Background: each lift rotor of a toy drone is driven by a small motor through one gear stage. This is the large gear.

- Mates with a 9-tooth nylon pinion, module 0.3, 20° pressure angle, shifted by +0.3, at 10.95 mm centres. Ratio about 7 to 1.
- From the end of the bearing tower (z = 0), the pinion's teeth run from z = 0.4 to 3.3.
- Sits on the knurled end of a steel shaft, 1.9 mm across and 3 mm long, from z = 0.5 to 3.5 nominally. The shaft floats 0.5 mm endwise, so the wheel may stand anywhere from 0 to 0.8 mm off the tower, depending on the drive.
- On two of the four drives it also bears the rotor's lift, 0.45 N, on a 5 mm washer against the tower.
- Torque before mesh losses 7 mN m steady and 14 mN m at peak, at 5,060 rpm, with no grease renewed.
- The cover leaves a room of 20.9 mm diameter up to z = 4.2.
- Needed: 400,000 a year, as light as practical.

With 9 teeth on the pinion, 64 here give 7.1 to 1, and a shift of -0.3 keeps the 10.95 mm centres. Teeth thinned by 0.08 mm leave backlash for moulding errors. The tip circle is 19.6 mm, inside the cover.

Acetal runs dry against nylon, and moulding forms such fine teeth cheaply. All of them lie in one half of the tool, so a mismatch cannot split them. The bore runs right through, so a single pin gate would stand off the axis and fill them unevenly: three, evenly spaced on the hub's end away from the tower, fill them alike.

The teeth are 2 mm wide, narrower than the pinion, which leaves room for the end float. At peak the tooth force is 14/9.6 = 1.5 N, about 9 MPa at the root.

Mass comes out of the middle: the web is 0.95 mm thick, with five 4 mm holes. The hub is 4.6 mm across and uses the full 3 mm of knurl, with a 1.86 mm bore for the press. It stands 0.3 mm proud of the web toward the tower, so only the hub touches the washer.

CAD program (FreeCAD, mm):

```python
"""Wheel. Here z = 0 is the hub's end toward the tower, nominally 0.5 mm off it."""

import math
import FreeCAD as App
import Part
from FreeCAD import Vector

WALL = 0.95
PRESS = 0.04  # interference of a hub on its shaft, without the crests of a knurl
MODULE = 0.3
WHEEL_TEETH = 64
SHIFT = 0.3
BACKLASH = 0.08
KNURL_D = 1.9  # the shaft's knurled end, without the crests
WASHER_T = 0.3
WHEEL_HUB_D = 4.6
WHEEL_HUB = 3.0
WHEEL_FACE = 2.0
WHEEL_RIM_D = 16.0


def polar(r, angle, z=0):
    return Vector(r * math.cos(math.radians(angle)), r * math.sin(math.radians(angle)), z)


def spur(teeth, shift, thinner, z):
    """The outline of an involute wheel of 20 degrees, with a tooth on +x."""
    pitch, pressure = MODULE * teeth / 2, math.radians(20)
    base, tip, root = pitch * math.cos(pressure), pitch + MODULE * (0.95 + shift), pitch - MODULE * (1.25 - shift)

    def involute(a):
        return math.tan(a) - a

    def half(r):
        thickness = MODULE * (math.pi / 2 + 2 * shift * math.tan(pressure)) - thinner
        return math.degrees(thickness / (2 * pitch) + involute(pressure) - involute(math.acos(min(base / r, 1))))

    start = max(base, root)
    radii, edges = (start, (start + tip) / 2, tip), []
    for k in range(teeth):
        middle, following = 360 * k / teeth, 360 * (k + 1) / teeth
        up = [polar(r, middle - half(r), z) for r in radii]
        down = [polar(r, middle + half(r), z) for r in radii[::-1]]
        gap = [down[-1]]
        if root < base:
            gap += [polar(root, middle + half(start), z), polar(root, following - half(start), z)]
        gap.append(polar(start, following - half(start), z))
        edges += [Part.Arc(*up).toShape(), Part.LineSegment(up[-1], down[0]).toShape(), Part.Arc(*down).toShape()]
        edges += [Part.LineSegment(a, b).toShape() for a, b in zip(gap, gap[1:])]
    return Part.Face(Part.Wire(edges))


rim = WASHER_T
wheel = spur(WHEEL_TEETH, -SHIFT, BACKLASH, rim).extrude(Vector(0, 0, WHEEL_FACE))

depth = WHEEL_FACE - WALL
recess = Part.makeCone(WHEEL_RIM_D / 2 - depth * math.tan(math.radians(2)), WHEEL_RIM_D / 2, depth, Vector(0, 0, rim + WALL))
hub = Part.makeCylinder(WHEEL_HUB_D / 2, WHEEL_HUB)
wheel = wheel.cut(recess).fuse(hub).removeSplitter()

holes = [Part.makeCylinder(4.0 / 2, WHEEL_HUB, polar(5.2, 72 * k)) for k in range(5)]

# A round seat with a lead-in chamfer at its mouth
lead = 0.2
seat_r = (KNURL_D - PRESS) / 2
seat = Part.makeCylinder(seat_r, WHEEL_HUB)
mouth = Part.makeCone(seat_r + lead * math.tan(math.radians(30)), seat_r, lead)

for tool in holes + [seat, mouth]:
    wheel = wheel.cut(tool)

result = wheel.removeSplitter()
Part.show(result)
```
